Design the inner half of a robot's track wheel, which carries the belt and pushes its lugs; 880 are needed a year, for use in mud and rain. From the wheel's middle plane, the belt runs on 178 mm diameter with eleven lugs to a turn, each 12 mm long and 22 wide at its base and 11 high; an outer disc seats 14 mm outboard, held by eleven M3 screws on a 166 mm circle, and a hub with a hexagon 24 mm across flats and 27.8 long sits centrally, with 20 mm round ends. The wheel passes up to 15 N m, and a 3 mm key must reach through it, as it turns, to screws 41.6 mm from the axle.

Mud, rubber lugs and a modest torque suit HDPE. It does not rust, sheds dirt and mills quickly from plate, and 880 a year do not call for a mould. All of it is cut from one side in one set-up.

A 12 mm disc carries eleven teeth, 28 mm high, that reach to the outer disc's seat. The gaps are 17 mm wide for 12 mm lugs, so a worn or muddy belt still drops in. They are open toward the axle, so dirt can leave. Each tooth has an M3 thread 9.3 mm deep, and the screwed-on disc then supports it at both ends.

The hub's hexagon sits in a 28 mm deep socket with 3.2 mm corner radii, which a cutter can leave. At 15 N m its flats press with about 7 MPa, which HDPE bears.

Six 35 mm holes on a 112 mm circle start 38.5 mm from the axle, so the key passes. Three curved slots lie nearer the centre.

The model, in FreeCAD:

```python
"""Track sprocket. The inner disc, with the teeth that push the lugs and a hexagon socket for the hub."""

import FreeCAD as App
import Part
from FreeCAD import Vector
from math import cos, radians, sin, sqrt

WHEEL_R = 89
DISC_T = 12
WHEEL_HALF = 26
TEETH = 11
WINDOW_R = 56
WINDOW_D = 35
WINDOW_TURN = 39
SLOT_TURN = 105
RIM_SCREW_R = 83
TOOTH_ROOT_R = 76
LUG_GAP = 17
HUB_AF = 24
HUB_D = 20
O = Vector(0, 0, 0)
Z = Vector(0, 0, 1)
THREAD = {2: 0.4, 2.5: 0.45, 3: 0.5, 4: 0.7, 5: 0.8, 6: 1}  # ISO coarse pitches


def polar(r, angle, z=0):
    return Vector(r * cos(radians(angle)), r * sin(radians(angle)), z)


def ring(r, count, start=0, z=0):
    return [polar(r, start + 360 * k / count, z) for k in range(count)]


def round_corners(prism, r):
    """Fillets the upright edges of a prism."""
    return prism.makeFillet(r, [e for e in prism.Edges if e.BoundBox.ZLength > 1])


def tapped(d, depth):
    """A blind thread, with the tap drill two pitches deeper."""
    core, end = d - THREAD[d], depth + 2 * THREAD[d]
    thread = Part.makeCylinder(d / 2, depth, O, -Z)
    drill = Part.makeCylinder(core / 2, end - depth, Vector(0, 0, -depth), -Z)
    tip = Part.makeCone(core / 2, 0, 0.3 * core, Vector(0, 0, -end), -Z)
    return thread.fuse([drill, tip])


def hub_hexagon(af, z, height):
    corners = ring(af / sqrt(3), 6, z=z)
    face = Part.Face(Part.makePolygon(corners + corners[:1]))
    return round_corners(face.extrude(Z * height), 3.2)


def wheel_slot(z):
    a, b = polar(17.5, -37, z), polar(29, -37, z)
    c, d = polar(29, 37, z), polar(17.5, 37, z)
    wire = Part.Wire([
        Part.makeLine(a, b),
        Part.Arc(b, polar(29, 0, z), c).toShape(),
        Part.makeLine(c, d),
        Part.Arc(d, polar(17.5, 0, z), a).toShape(),
    ])
    return round_corners(Part.Face(wire).extrude(Z * DISC_T), 3.2)


TOOTH_HALF = WHEEL_HALF - DISC_T
RIM_SCREWS = ring(RIM_SCREW_R, TEETH, z=TOOTH_HALF)

wheel = Part.makeCylinder(WHEEL_R, DISC_T + 2 * TOOTH_HALF, Vector(0, 0, -WHEEL_HALF))

# The room inside the teeth, around the hub boss
base = Vector(0, 0, -TOOTH_HALF)
room = Part.makeCylinder(TOOTH_ROOT_R, 2 * TOOTH_HALF, base)
room = room.cut(Part.makeCylinder(17, 2 * TOOTH_HALF, base))
wheel = wheel.cut(room.rotated(O, Z, 180 / TEETH))

# The gaps for the lugs
gap = Part.makeBox(40, LUG_GAP, 2 * TOOTH_HALF, Vector(WHEEL_R - 20, -LUG_GAP / 2, -TOOTH_HALF))
wheel = wheel.cut([gap.rotated(O, Z, (180 + 360 * k) / TEETH) for k in range(TEETH)])
wheel = wheel.removeSplitter()

# The hub socket and bore
wheel = wheel.cut(hub_hexagon(HUB_AF + 0.1, -TOOTH_HALF, 2 * TOOTH_HALF))
wheel = wheel.cut(Part.makeCylinder(HUB_D / 2 + 0.05, DISC_T, Vector(0, 0, -WHEEL_HALF)))

# The windows and slots in the disc
windows = [Part.makeCylinder(WINDOW_D / 2, DISC_T, p) for p in ring(WINDOW_R, 6, WINDOW_TURN, -WHEEL_HALF)]
slot = wheel_slot(-WHEEL_HALF)
slots = [slot.rotated(O, Z, SLOT_TURN + 120 * k) for k in range(3)]
wheel = wheel.cut(windows + slots)

screw = tapped(3, 9.3)
wheel = wheel.cut([screw.translated(p) for p in RIM_SCREWS])

result = wheel
Part.show(result)
```
